A drone sprays from a disc spun at up to 15,000 rpm, and this part holds the disc's motor and leads the liquid to the disc. The datum is the joint with the housing above, which is 38 mm across and has a spigot reaching 9 mm down, 31.94 mm in diameter, with three M3 threads at 120°, 4.5 mm below the joint. The sealed motor is 30 mm across and 36 mm long. It stands on a face 46 mm below the joint, with two M3 threads 8 mm either side of its 6 mm shaft, which points down. The disc is 72 mm across; its ribs begin 64.5 mm below the joint, and its 9 mm hub rises to 58 mm. A hose elbow with a 6 mm long M6 thread feeds 4 litres a minute from the side, 56 mm below the joint and midway between two of the housing's threads. Pesticide, fertiliser and daily washing; 2,000 a year.

Everything is round and must share the shaft's axis, so I turn it from 6061 bar and anodise it against the chemicals. At 2,000 a year that avoids a die, and the bores need no draft.

A 4 mm floor splits the inside. Above it, a 32 mm bore takes the motor and then the housing's spigot, with a 3 mm wall and three clearance holes for the radial screws. Two screws come up through the floor into the motor, and the shaft passes through a 7 mm hole.

Below the floor is an open chamber, 23 mm across and 12 mm deep. Its thicker wall, 7.5 mm, gives the elbow's M6 thread full depth. On the plain 38 mm round, the elbow's 12 mm square block, with a flat 8 mm wide between its rounded edges, would touch only along a line, gape by about 0.4 mm at the flat's sides and fail to seal there. So the port has a spot face 18 mm across and 1.2 mm deep, running out at the foot. The block's corners can turn in it, and it leaves 6.3 mm of wall for the 6 mm thread. The elbow sits 1.2 mm further in, and its hose bends to follow. The liquid enters here beside the shaft and falls onto the disc, so the hose never turns. Round the disc's hub, 4 litres a minute moves at only about 0.2 m/s. The body ends 62 mm below the joint, 2.5 mm clear of the disc's ribs.

The part in build123d (millimetres):

```python
"""Atomizer body. Holds the motor; the liquid enters the collar round the shaft from the side. Z is the shaft's axis and points up; the joint with the housing is at z = -168."""

from math import cos, radians, sin
from build123d import *

X = Vector(1, 0, 0)
Z = Vector(0, 0, 1)
CUT = Mode.SUBTRACT
CLEAR = {3: 3.4, 4: 4.5, 5: 5.5, 6: 6.6, 8: 9}  # ISO 273 medium


def shape(points, plane=Plane.XY, radius=0, inset=0):
    """A closed outline, with round corners or moved inward if asked."""
    with BuildSketch() as sketch:
        area = sum(a[0] * b[1] - b[0] * a[1] for a, b in zip(points, [*points[1:], points[0]]))
        Polygon(*(points if area > 0 else points[::-1]), align=None)
        if inset:
            offset(amount=-inset, kind=Kind.INTERSECTION)
        if radius:
            fillet(sketch.vertices(), radius)
    return plane * sketch.sketch


def polar(r, angle):
    return r * cos(radians(angle)), r * sin(radians(angle))


def spin(profile, mode=Mode.ADD):
    """Revolves (radius, z) about Z."""
    revolve(shape(profile, Plane.XZ), Axis.Z, mode=mode)


def hole(at, along, d, depth, **more):
    return dict(at=tuple(at), along=tuple(along), d=d, depth=depth, **more)


def drill(holes):
    for h in holes:
        r, mouth = h.get("ream", h["d"]) / 2, h.get("tap", h.get("ream", h["d"])) / 2
        profile = [(0, 0), (mouth, 0)]
        if "countersink" in h:
            profile[1:] = [(h["countersink"] / 2, 0), (mouth, h["countersink"] / 2 - mouth)]
        if "tap" in h:
            profile += [(mouth, h["tap_depth"]), (r, h["tap_depth"])]
        profile += [(r, h["depth"]), (0, h["depth"] + 0.6 * r)]
        place = Plane(h["at"], z_dir=h["along"])
        revolve(place * shape(profile, Plane.XZ), Axis(h["at"], h["along"]), mode=CUT)


HOUSING_D = 38
HOUSING_JOINT = -168
BODY_FOOT = -230
BAND_D, BAND_Z = 44, (-176, -180)
SPIGOT_D = 32
SPIGOT_L = 9
MOTOR_FLOOR = -214
CHAMBER_D = 23
PORT_Z = -224
PORT_SEAT_D, PORT_SEAT = 18, 1.2  # the spot face for the elbow's shoulder: across and deep
RADIAL = [Vector(*polar(1, a)) for a in (60, 180, 300)]
RADIAL_Z = HOUSING_JOINT - SPIGOT_L / 2
SPIN_MOTOR_SCREWS = [(0, 8), (0, -8)]
BODY_OUTSIDE = [(HOUSING_D / 2, HOUSING_JOINT), (HOUSING_D / 2, BAND_Z[0]), (BAND_D / 2, BAND_Z[0]), (BAND_D / 2, BAND_Z[1]), (HOUSING_D / 2, BAND_Z[1]), (HOUSING_D / 2, BODY_FOOT + 1), (HOUSING_D / 2 - 1, BODY_FOOT)]
BODY_INSIDE = [(CHAMBER_D / 2, BODY_FOOT), (CHAMBER_D / 2, MOTOR_FLOOR - 4), (3.5, MOTOR_FLOOR - 4), (3.5, MOTOR_FLOOR), (SPIGOT_D / 2, MOTOR_FLOOR), (SPIGOT_D / 2, HOUSING_JOINT - 0.5), (SPIGOT_D / 2 + 0.5, HOUSING_JOINT)]
BODY_HOLES = (
    [hole(v * (HOUSING_D / 2) + Z * RADIAL_Z, -v, CLEAR[3], 5) for v in RADIAL]
    + [hole((x, y, MOTOR_FLOOR - 4), Z, CLEAR[3], 6) for x, y in SPIN_MOTOR_SCREWS]
    + [hole((HOUSING_D / 2, 0, PORT_Z), -X, 5, 12, tap=6, tap_depth=10)]
)

with BuildPart() as part:
    spin(BODY_OUTSIDE + BODY_INSIDE)
    with Locations(Plane((HOUSING_D / 2 - PORT_SEAT, 0, PORT_Z), z_dir=X)):
        Cylinder(PORT_SEAT_D / 2, PORT_SEAT + 1, align=(Align.CENTER, Align.CENTER, Align.MIN), mode=CUT)
    drill(BODY_HOLES)

result = part.part
```
